- Holds the outermost suction station on a 90 x 90 mm beam. It must slide along the beam to suit the board's length and then lock by hand tools.
- Datum: the beam's centreline.
- On top: a square seat, 78 x 78 mm, for a short cylinder that lifts the pad.
- Below: a plate 90 mm along the beam and 190 mm across, its top face 51 mm under the centreline. Two M8 clamp screws come up through it, 28 mm each side of the centreline, and press on the beam.
- Load: the pad can pull down with 1.8 kN, through the cylinder's seat.
- The beam is painted, and straight only to ordinary tube tolerance.
- 120 a year.

A larger square tube round the beam is the simplest slide. S235 tube of 100 x 100 x 4 mm is 92 mm inside, so it has 2 mm of total play at nominal size. That isn't always enough: at the worst of ordinary tube tolerance (0.8% on the sleeve's width, 10% on its walls, 1% on the beam) the sleeve is 90.4 mm inside and the beam 90.9 mm outside, before paint. The tube's inside weld bead, often 1 mm high or more, takes up play too. So the bead must be ground flush over the full 90 mm, and each sawn length tried on the painted beam that it's meant for, as another beam may be thinner. It's tried there before anything is welded to it, and again with the plate and the seat on, since welding can draw the walls in; one that binds isn't used.

The clamp screws push up on the beam and draw the sleeve down until its upper wall sits on the beam's top. That puts the sleeve's underside 51 mm below the centreline, where the plate belongs. The pad's 1.8 kN then presses the upper wall straight onto the beam, so the screws don't carry it.

The screws work from below because the cylinder's seat takes up the top. The lower wall has two 9 mm clearance holes, 56 mm apart and midway along; the threads are in the thicker plate underneath.

I saw the tube to 90 mm, the length of that plate, which also leaves 6 mm at each end of the 78 mm seat for welding.

CAD program (build123d, mm):

```python
"""End sleeve.

Z runs along the beam and Y points up; the origin lies on the tube's axis at one end, 1 mm below the beam's centreline once the sleeve is clamped.
"""

from build123d import *

STATION_TUBE = (100, 100, 4)
END_STATION_L = 90
END_CLAMP_SCREWS = 56
CLEAR = {4: 4.5, 5: 5.5, 6: 6.6, 8: 9, 10: 11, 12: 13.5, 16: 17.5}  # ISO 273, medium
PX = (1, 0, 0)
NX = (-1, 0, 0)
PY = (0, 1, 0)
NY = (0, -1, 0)
PZ = (0, 0, 1)
SIDES = (-1, 1)
CUT = Mode.SUBTRACT


def at(x=0, y=0, z=0, up=PZ, along=None):
    """A place whose z points along up; if up is square to Z, its y points along +Z unless along says otherwise."""
    along = along or {PX: PY, NX: NY, PY: NX}.get(up, PX)
    return Location(Plane(origin=(x, y, z), x_dir=along, z_dir=up))


def pair(w, y=0, x=0):
    return [(x + a * w / 2, y) for a in SIDES]


def holes(points, d, z0=-1, z1=30, place=Location()):
    with Locations(*[place * Pos(x, y, (z0 + z1) / 2) for x, y in points]):
        Cylinder(d / 2, abs(z1 - z0), mode=CUT)


def tube_section(w, h, wall):
    """Cold-formed hollow section to EN 10219."""
    with BuildSketch() as sketch:
        RectangleRounded(w, h, 2 * wall)
        RectangleRounded(w - 2 * wall, h - 2 * wall, wall, mode=CUT)
    return sketch.sketch


def wall_holes(tube, points, d, side=-1):
    """Holes at (x, z) through the wall of a tube that faces side along y."""
    holes(points, d, -side * (tube[1] / 2 + 1), -side * (tube[1] / 2 - tube[2] - 1), at(up=NY))


with BuildPart() as sleeve:
    extrude(tube_section(*STATION_TUBE), END_STATION_L)
    wall_holes(STATION_TUBE, pair(END_CLAMP_SCREWS, END_STATION_L / 2), CLEAR[8])

result = sleeve.part
```
